This pin turns a camera cradle about its tilt axis and carries it on one side; one per robot, 50 a year. Distances run outward from the dome's middle. The cradle's wall, 3 mm thick with a 12.1 mm hole, has its outer face at 37.5 mm, and there are 9.5 mm free inside it, up to the camera. A 15 x 24 x 5 mm bearing sits in a fixed leg, between 45 and 50 mm, with its flange on the leg's outer face; the pin must also keep the cradle from moving away from this leg. A belt pulley with an 8 mm bore starts at 51 mm and ends at 66 mm, with two M3 set screws at 63 mm, 90 degrees apart. The drive's stall torque is 0.56 N m.

All the fits are coaxial, so I turn the pin in one piece from 303 stainless bar. The inner end is threaded M12 x 1 and nutted inside the cradle, against the shoulder at 37.5 mm. Tightened to 2 N m, the nut clamps with about 830 N. Medium threadlocker keeps it from turning on the thread as the tilt reverses. At a friction of 0.15, both faces together hold about 1.7 N m, three times the stall torque, so no key is needed. A 2 mm relief behind the shoulder lets the thread run out.

From 37.5 to 50 mm the pin is 15.01 mm, a light press in the bearing. A 17.5 mm collar follows, 1 mm thick: it bears on the outer side of the inner ring only, and stops the cradle from moving away from this leg. Its other face locates the pulley at 51 mm. The 7.98 mm end runs to 66 mm and has an 8 mm long flat under one of the set screws.

The part in build123d (millimetres):

```python
"""Drive trunnion."""

from build123d import *

BEARINGS = {"6000": (10, 15.1, 26, 8), "6001": (12, 17.1, 28, 8), "6802": (15, 17.9, 24, 5), "6805": (25, 28.8, 37, 7)}  # bore, inner ring, outside, width
CRADLE_W = 75
TRUNNION_THREAD = 12
TRUNNION_IN = 30
TRUNNION_COLLAR = 50
TRUNNION_END = 66


def outline(points):
    """A flat face through these corners."""
    face = Face(Wire.make_polygon(points))
    return face if face.normal_at().Z > 0 else -face


def half_section(*points):
    """Half the section of a round piece, from (diameter, z), ready to revolve about z."""
    return Plane.XZ * outline([(d / 2, z) for d, z in points])


TRUNNION_RELIEF = (10.5, 2)


def trunnion(bore_d, tip):
    """z is the distance from the dome's middle; its M12 x 1 end is nutted in the cradle."""
    seat, collar, shoulder, (neck, relief) = BEARINGS["6802"][0] + 0.01, BEARINGS["6802"][1] - 0.4, CRADLE_W / 2, TRUNNION_RELIEF
    return half_section((bore_d, TRUNNION_IN), (TRUNNION_THREAD - 1.4, TRUNNION_IN), (TRUNNION_THREAD, TRUNNION_IN + 0.7), (TRUNNION_THREAD, shoulder - relief), (neck, shoulder - relief),
                        (neck, shoulder), (seat, shoulder), (seat, TRUNNION_COLLAR), (collar, TRUNNION_COLLAR), (collar, TRUNNION_COLLAR + 1), *tip)


TRUNNION_FLAT = 8

with BuildPart() as pin:
    revolve(trunnion(0, [(7.98, TRUNNION_COLLAR + 1), (7.98, TRUNNION_END - 0.4), (7.2, TRUNNION_END), (0, TRUNNION_END)]), Axis.Z)
    with Locations((3.5, 0, TRUNNION_END)):
        Box(4, 10, TRUNNION_FLAT, align=(Align.MIN, Align.CENTER, Align.MAX), mode=Mode.SUBTRACT)  # for one of the pulley's set screws

result = pin.part
```
